- Job: closes the underside of a racing quadcopter's body and carries the pilot's camera.
- Datum: craft centre; x right, y to the nose. All positions are mirrored in x.
- Above it: four corner blocks, 9 mm high, over x 18.5 to 33, y -63.5 to -43.5 and y 45.5 to 101.5, the front ones also in to x 14.6 round the foremost bolt. Leg heads stand in slots in their outer sides at y -55.3 and 66.3, and the plate must keep them from dropping out.
- M2 frame bolts: (21.2, -48), (21.2, -6), (21.2, 49), (17.4, 95.5).
- Camera cradle: hangs below on rubber dampers with 7 mm necks at (25.5, 92) and (19, 63.5). It slides in from the nose. Its 18 mm wide wall, rear face at y 70, reaches up through the plate's level, and the 25 mm wide camera dips into that level at full tilt.
- Load: up to 310 N of pull along y, from a hard landing on a front leg; about 20 g on the dampers.
- Outdoors, dry, with grit.
- 3,000 a year.

The plate is flat and has only through features, so it is routed from 1.5 mm phenolic laminate with no tooling. Inside corners get a 1.1 mm radius for the cutter.

The outline widens to x = 33 under the corner blocks, which closes the leg slots from below, and narrows to about 23 mm a side at the waist. The nose is slotted 27 mm wide and open to the front. The cradle can slide in, and the camera keeps 1 mm on each side.

Triangular windows lighten the middle and leave a truss of diagonal strips. The narrowest section, at the tail window, still has 17.5 mm of width, both sides together. The pull comes from one front leg, though, so the outer strip on that side must be able to carry it alone. That strip is narrowest at the waist bolt, 23.7 - 15.8 - 2.2 = 5.7 mm: 310 N / (5.7 x 1.5) = 36 MPa, about half of the 70 MPa or so that phenolic laminate bears in tension. Eight 2.2 mm holes take the bolts. The tightest edge is beside the waist bolts, where 1.4 mm remains.

The model, in CadQuery:

```python
"""Bottom plate."""

import cadquery as cq

PLATE_T = 1.5
BODY_X, BAY_X = 33, 18.5  # from the middle to the outer and inner sides of the corner blocks
ROUT_R = 1.1
CLEAR_M2 = 2.2
BOLT_X = 21.2
TAIL_BOLT, WAIST_BOLT, NOSE_BOLT, LAMP_BOLT = (BOLT_X, -48), (BOLT_X, -6), (BOLT_X, 49), (17.4, 95.5)
BOLTS = [TAIL_BOLT, WAIST_BOLT, NOSE_BOLT, LAMP_BOLT]
NOSE_EDGE = [(BODY_X, 60.5), (BODY_X, 101.5), (22.5, 101.5), (21.5, 98.5)]
TAIL_EDGE = [(BAY_X, -63.5), (BODY_X, -63.5), (BODY_X, -48.5)]
BELLY_EDGE = [(14, -66), *TAIL_EDGE, (23.7, -43), (23.7, -2), (22.2, 6), (22.2, 43.5), *NOSE_EDGE, (13.5, 98.5), (13.5, 72), (9.5, 68.5)]
INSIDE_CORNERS = [(BAY_X, -63.5), (23.7, -43), (22.2, 43.5), (21.5, 98.5), (13.5, 72), (9.5, 68.5)]
BELLY_WINDOWS = [[(4, 55), (14.8, 55), (14.8, 29)], [(2.8, 46), (2.8, -16), (14.7, 14.5)], [(15.8, 4), (4.6, -23), (15.8, -36)]]
TAIL_WINDOW = [(0, -25.2), (-16.2, -44.5), (-16.2, -49.5), (16.2, -49.5), (16.2, -44.5)]
DAMPERS = [(25.5, 92), (19, 63.5)]
DAMPER_NECK = 7


def both(*points):
    """Each point and its twin on the left."""
    return [(side * p[0], *p[1:]) for p in points for side in (1, -1)]


def whole(half):
    """A closed outline from its right half."""
    return [*half, *((-x, y) for x, y in reversed(half) if x)]


def slab(points):
    """A plate-thick prism through the points."""
    return cq.Workplane("XY").polyline(points).close().extrude(PLATE_T)


def at_inside_corner(edge):
    c = edge.Center()
    return any(abs(abs(c.x) - x) < 0.01 and abs(c.y - y) < 0.01 for x, y in INSIDE_CORNERS)


# Every inside corner of the outline gets the router's radius
plate = slab(whole(BELLY_EDGE)).edges("|Z").filter(at_inside_corner).fillet(ROUT_R)

for window in [TAIL_WINDOW, *BELLY_WINDOWS, *([(-x, y) for x, y in w] for w in BELLY_WINDOWS)]:
    plate = plate.cut(slab(window).edges("|Z").fillet(ROUT_R))

for points, diameter in [(BOLTS, CLEAR_M2), (DAMPERS, DAMPER_NECK)]:
    plate = plate.cut(cq.Workplane("XY").pushPoints(both(*points)).circle(diameter / 2).extrude(PLATE_T))

result = plate
```
